- Socket for the plug-in pickup of a roughness tester, hung on a leaf spring under a moving slide.
- Datum: mouth centre. Distances run rearward along the axis.
- Pickup shank: 6.97 mm diameter, 14.5 long, with an upright 1 mm key pin at 12. It is pulled out by hand at about 5 N and must sit without shake.
- Contact block: 5.95 mm diameter, from 15 to 20. Its wires leave upward between 22 and 31.
- An upright M1.6 screw at 18 is carried here; its head catches on the slide when the pickup hangs free.
- Leaf: 8 mm wide, upper face at axis height, end at 33.5, two M1.6 screws at 35.5, 4 mm apart. It flexes from 37.5 to 43.5, where the slide's foot begins.
- Slide's stop face: 4.65 mm above the axis, from 40 rearward. It must catch this part when fingers press the pickup down.
- A jam pushes 25 N lengthwise.
- Oily workshop air; 2,000 a year.

Shank, contact block and wires share one axis, so the holder is turned from stainless 303, which cuts freely and doesn't rust, then milled and tapped.

The socket is bored 7 mm, 0.03 over the shank. At the mouth a 3 mm long ring is bored 6.94, so it grips by 0.03. The keyway and a 1 mm cross cut split that ring into two jaws. Outside they are turned to 8 mm, leaving 0.53 mm of wall; at the body's 9 mm they would be (1.03 / 0.53)³ = 7 times stiffer. The 5 N pull is to be tested.

The keyway is 1.1 mm wide for the 1 mm pin. A 6 mm bore takes the contact block and leaves 1.5 mm of wall for the upright screw's thread.

Behind 33.5 mm the lower half is milled away, which makes the leaf's seat and shoulder. The tail runs on to 42.5, relieved by 0.7 mm so the leaf can flex, and its top lies 0.15 mm under the slide's stop.

The model, in FreeCAD:

```python
"""Holder. The keyway and a cut across it free two curved jaws at the mouth, which spring onto the pickup's shank."""

import FreeCAD as App
import Part
from FreeCAD import Vector

SLIDE_REAR = -2
FIT = 0.03
LEAF_HOLES = (-2, 2)
CLAMP_L = 4
HEEL_L = 1
FOOT_Y = SLIDE_REAR + HEEL_L + CLAMP_L / 2
SKID_LEAF_SPAN = 10
HINGE_Y = FOOT_Y + SKID_LEAF_SPAN / 2
HANGER_Y = 28.5
TAIL_Y = HINGE_Y - 2
TAIL_RELIEF = 0.7
PICKUP_Y = 78.5
BARREL_D, BARREL_BORE, BARREL_L, FLANGE_T = 8, 7, 31, 1
HOLDER_Y = PICKUP_Y - FLANGE_T - BARREL_L
HOLDER_D, HOLDER_L, TANG_AT = 9, HOLDER_Y - TAIL_Y, HOLDER_Y - FOOT_Y - SKID_LEAF_SPAN
SOCKET_DEPTH, WIRE_BORE, WIRE_DEPTH, WIRE_SLOT = 15, 6, 31, (4, 9, 26.5)
SLEEVE_L, JAW_L, JAW_BORE, JAW_CUT, JAW_ROOT, LEAD_IN = 6, 3, BARREL_BORE - FIT - 0.03, 1, -1, 0.2
CORE_L = 46.5
INSULATOR_L = 5
KEY_PIN_D = 1
KEY_PIN_AT = CORE_L - INSULATOR_L / 2
KEYWAY_W, KEYWAY_L, KEYWAY_MOUTH = KEY_PIN_D + 0.1, KEY_PIN_AT - FLANGE_T - BARREL_L + 1, 2
EDGE = 0.3


def block(x0, x1, y0, y1, z0, z1):
    return Part.makeBox(x1 - x0, y1 - y0, z1 - z0, Vector(x0, y0, z0))


def turned(profile):
    """Solid of revolution about Z from (diameter, z) points."""
    points = [Vector(0, d / 2, z) for d, z in profile]
    face = Part.Face(Part.makePolygon(points + points[:1]))
    return face.revolve(Vector(0, 0, 0), Vector(0, 0, 1), 360)


def slot(width, length, z):
    r = width / 2
    low, high = z - length / 2 + r, z + length / 2 - r
    edges = [
        Part.Arc(Vector(r, 0, high), Vector(0, 0, high + r), Vector(-r, 0, high)).toShape(),
        Part.LineSegment(Vector(-r, 0, high), Vector(-r, 0, low)).toShape(),
        Part.Arc(Vector(-r, 0, low), Vector(0, 0, low - r), Vector(r, 0, low)).toShape(),
        Part.LineSegment(Vector(r, 0, low), Vector(r, 0, high)).toShape(),
    ]
    return Part.Face(Part.Wire(edges)).extrude(Vector(0, HOLDER_D, 0))


across = (-HOLDER_D, HOLDER_D)
way = Vector(0, 1, 0)

holder = turned([
    (0, 0),
    (BARREL_D, 0),
    (BARREL_D, SLEEVE_L),
    (HOLDER_D - 2 * EDGE, SLEEVE_L),
    (HOLDER_D, SLEEVE_L + EDGE),
    (HOLDER_D, HOLDER_L),
    (0, HOLDER_L),
])
# chamfer at the tail end
tail_r = HOLDER_D / 2 - EDGE
holder = holder.common(Part.makeCone(tail_r + HOLDER_L, tail_r, HOLDER_L))

bore = turned([
    (0, 0),
    (JAW_BORE + 2 * LEAD_IN, 0),
    (JAW_BORE, LEAD_IN),
    (JAW_BORE, JAW_L),
    (BARREL_BORE, JAW_L),
    (BARREL_BORE, SOCKET_DEPTH),
    (WIRE_BORE, SOCKET_DEPTH),
    (WIRE_BORE, WIRE_DEPTH),
    (0, WIRE_DEPTH),
])

cuts = [
    bore,
    block(*across, JAW_ROOT, HOLDER_D, JAW_L, JAW_L + JAW_CUT),
    block(*across, -HOLDER_D, 0, TANG_AT - CLAMP_L / 2, HOLDER_L),
    block(*across, 0, TAIL_RELIEF, TANG_AT + CLAMP_L / 2, HOLDER_L),
]
for x, z in [(0, HOLDER_Y - HANGER_Y)] + [(x, TANG_AT) for x in LEAF_HOLES]:
    cuts.append(Part.makeCylinder(1.6 / 2, HOLDER_D, Vector(x, 0, z), way))

keyway = block(-KEYWAY_W / 2, KEYWAY_W / 2, 0, HOLDER_D, -KEYWAY_L, KEYWAY_L)
corners = [e for e in keyway.Edges if abs(e.Length - HOLDER_D) < 1e-6]
cuts.append(keyway.makeFillet(KEY_PIN_D / 2, corners))
cuts.append(Part.makeCylinder(KEYWAY_MOUTH / 2, HOLDER_D, Vector(0, 0, -EDGE), way))
cuts.append(slot(*WIRE_SLOT))

for tool in cuts:
    holder = holder.cut(tool)

result = holder.removeSplitter()
Part.show(result)
```
